Enamelled wire of 1.25 mm is wound by needle onto the teeth of a motor stator, and must not touch the steel. Design the insulation for one slot. The stack is 164.85 mm long and has twelve teeth at 30°, each 8.5 mm wide from 31 to 47.3 mm off the axis, where a flat slot floor square to each tooth begins; the slot's corners have a radius of 0.5 mm. Below 31 mm the tips widen to 12.2 mm on a slope of 30°, and the slot's mouth narrows to 2.6 mm, through which a 2.2 mm needle passes. At both ends a plastic saddle continues each tooth's outline straight for 3 mm before it rounds off. An inverter on 400 V mains feeds the winding, which reaches about 125 °C. With twelve slots a motor, 72,000 pieces are needed a year.

One piece per slot has no seam where a wire could reach the steel. It runs over one tooth's tip, along the flank and the floor, and back to the next tip. It is PET film, 0.25 mm thick, cut flat on a steel-rule die and creased hot, so it takes little room from the copper.

The film is 170.85 mm long. That leaves a 3 mm cuff at each end, which lies on the straight part of the saddle and carries the insulation past the stack's sharp edge. The cuffs stop where the saddle starts to round.

Lips of 2.4 mm lie on the sloped tips and cover their full width, yet leave the mouth open for the needle. The creases are rounded to fit the slot's corners.

PET film is commonly rated to 130 °C, so a winding at 125 °C leaves only 5 K. A heat run must confirm it.

The model, in CadQuery:

```python
"""Slot liner."""

import math
import cadquery as cq

TEETH = 12
SHEET = 0.35
SHEETS = 471
STACK_L = SHEETS * SHEET
SECTOR = math.tan(math.pi / TEETH)
TOOTH_W = 8.5
YOKE_X = 47.3
NECK_X = 31
TIP_SLOPE = 30
LINER_T, LINER_BEND_R, LINER_CUFF, LINER_LIP = 0.25, 0.3, 3, 2.4  # the cuff stands out of the stack at each end; the lips lie on the teeth's tips


def polar(radius, angle):
    return radius * math.cos(math.radians(angle)), radius * math.sin(math.radians(angle))


def across_slot(side):
    """A line on one tooth's side of a slot, then its mirror image back along the next tooth."""
    c, s = polar(1, 360 / TEETH)
    yoke_x = side[-1][0]
    return [*side, (yoke_x, yoke_x * SECTOR), *[(c * x + s * y, s * x - c * y) for x, y in side[::-1]]]


def liner_outline(inset=0):
    """The liner's face, inset from the outer one: over one tooth's tip, along its flank and the yoke, and back to the next tooth's tip."""
    lip = polar(LINER_LIP, 90 + TIP_SLOPE)
    step = polar(inset, TIP_SLOPE)
    neck_x = NECK_X + inset * math.tan(math.radians((90 - TIP_SLOPE) / 2))
    flank_y = TOOTH_W / 2 + inset
    return across_slot([
        (NECK_X + lip[0] + step[0], TOOTH_W / 2 + lip[1] + step[1]),
        (neck_x, flank_y),
        (YOKE_X - inset, flank_y),
    ])


outer, inner = liner_outline(), liner_outline(LINER_T)
profile = cq.Wire.assembleEdges([
    *cq.Wire.makePolygon(outer).fillet(LINER_BEND_R + LINER_T).Edges(),
    cq.Edge.makeLine(outer[-1], inner[-1]),
    *cq.Wire.makePolygon(inner[::-1]).fillet(LINER_BEND_R).Edges(),
    cq.Edge.makeLine(inner[0], outer[0]),
])

result = cq.Workplane("XY").add(profile).toPending().extrude(STACK_L / 2 + LINER_CUFF, both=True)
```
